When the vehicle is winched aboard, each of two eyes in its nose takes the full pull of a winch. Design the member that holds an eye within the welded aluminium frame.

Measure from the eye's axis on the member's outer face:
- Two frame plates carry its ends, 428.7 mm ahead and 90.1 mm behind along that face. Both lean 3.2° from square to it.
- The eye's M20 shank reaches 35 mm in.
- Pull: 10.8 kN forward along the member, 55 mm above its outer face, with up to 2.8 kN sideways.
- A 6 mm web, 400 mm long, is welded along one side and takes the sideways part to a stringer.
- At the ends, the hull's skin lies only 2 mm outside the outer face.
- Sea water. 40 pieces a year.

With its pull above the member, the eye mainly bends it. In a 50 mm square bar the lever to the middle is 55 + 25 = 80 mm, so 864 N m. The longer arm takes 428.7 / 518.8 of that, 714 N m. At the eye's hole, 30 mm of width remain: 714,000 / (30 × 50² / 6) = 57 MPa, and the direct pull adds 7. I allow 80 MPa, because the web's weld passes close by and softens the metal. A 40 mm bar would see about 125 MPa in bending alone.

The depth also holds the whole 35 mm of shank. The hole goes right through, and is tapped after the frame is welded, so that it ends up true.

The bar is stock 6061-T6, sawn with both ends bevelled 3.2° so that they meet the plates without a gap. The skin leaves only 2 mm over the outer edge of each end: on a square edge, even a weld bead 3 mm high would foul it by 1 mm. So both of these edges have a 6 mm bevel at about 45°; the weld lies in the groove and is dressed flush with the outer face.

The model, in CadQuery:

```python
"""Eye beam."""

import math
import cadquery as cq

HULL_R = 500
NOSE_END = 2230
WALL = 14
TOW_X = 2090
WINCH_EYE_X = 1860
PLATE = 12
HAUL_THREAD = 20
HAUL_BEAM = 50
WELD_BEVEL = 6  # along the outer edge of each end, for a weld dressed flush under the skin
NOSE_TUBE_X = 1290
SADDLE_INSET = 130
NOSE_SADDLES = (NOSE_TUBE_X + SADDLE_INSET, 2 * TOW_X - NOSE_END)  # the front faces of the saddles, the two frame plates that carry the beam


def lines_plan(inset):
    """Offsets (station, radius) of the hull's elliptical nose, so far under its skin."""
    offsets = []
    for k in (0, *range(4, 37)):
        t = math.pi / 2 * (k / 36) ** 2
        normal = cq.Vector(-HULL_R * math.cos(t), NOSE_END * math.sin(t)).normalized()
        offsets.append((NOSE_END * (1 - math.cos(t)) - inset * normal.x, HULL_R * math.sin(t) - inset * normal.y))
    return offsets


def hull_radius(x, inset=0):
    offsets = lines_plan(inset)
    (x0, r0), (x1, r1) = next(pair for pair in zip(offsets, offsets[1:]) if x <= pair[1][0])
    return r0 + (r1 - r0) * (x - x0) / (x1 - x0)


EYE_BEAM_SPAN = (NOSE_SADDLES[0] + PLATE, NOSE_SADDLES[1])
EYE_BEAM_ENDS = [hull_radius(x, WALL + 2) for x in EYE_BEAM_SPAN]
EYE_BEAM_SLOPE = math.atan2(EYE_BEAM_ENDS[1] - EYE_BEAM_ENDS[0], EYE_BEAM_SPAN[1] - EYE_BEAM_SPAN[0])


def eye_beam_ends(z):
    """Where the beam meets its two saddles, so far over its outer face."""
    return [(x - WINCH_EYE_X) / math.cos(EYE_BEAM_SLOPE) + z * math.tan(EYE_BEAM_SLOPE) for x in EYE_BEAM_SPAN]


beam = (
    cq.Workplane("XZ")
    .polyline([*((x, -HAUL_BEAM) for x in eye_beam_ends(-HAUL_BEAM)), *((x, 0) for x in eye_beam_ends(0)[::-1])])
    .close()
    .extrude(HAUL_BEAM / 2, both=True)
    .faces(">Z")
    .edges("|Y")
    .chamfer(WELD_BEVEL)
    .faces(">Z")
    .workplane(origin=(0, 0, 0))
    .hole(HAUL_THREAD)
)

result = beam
```
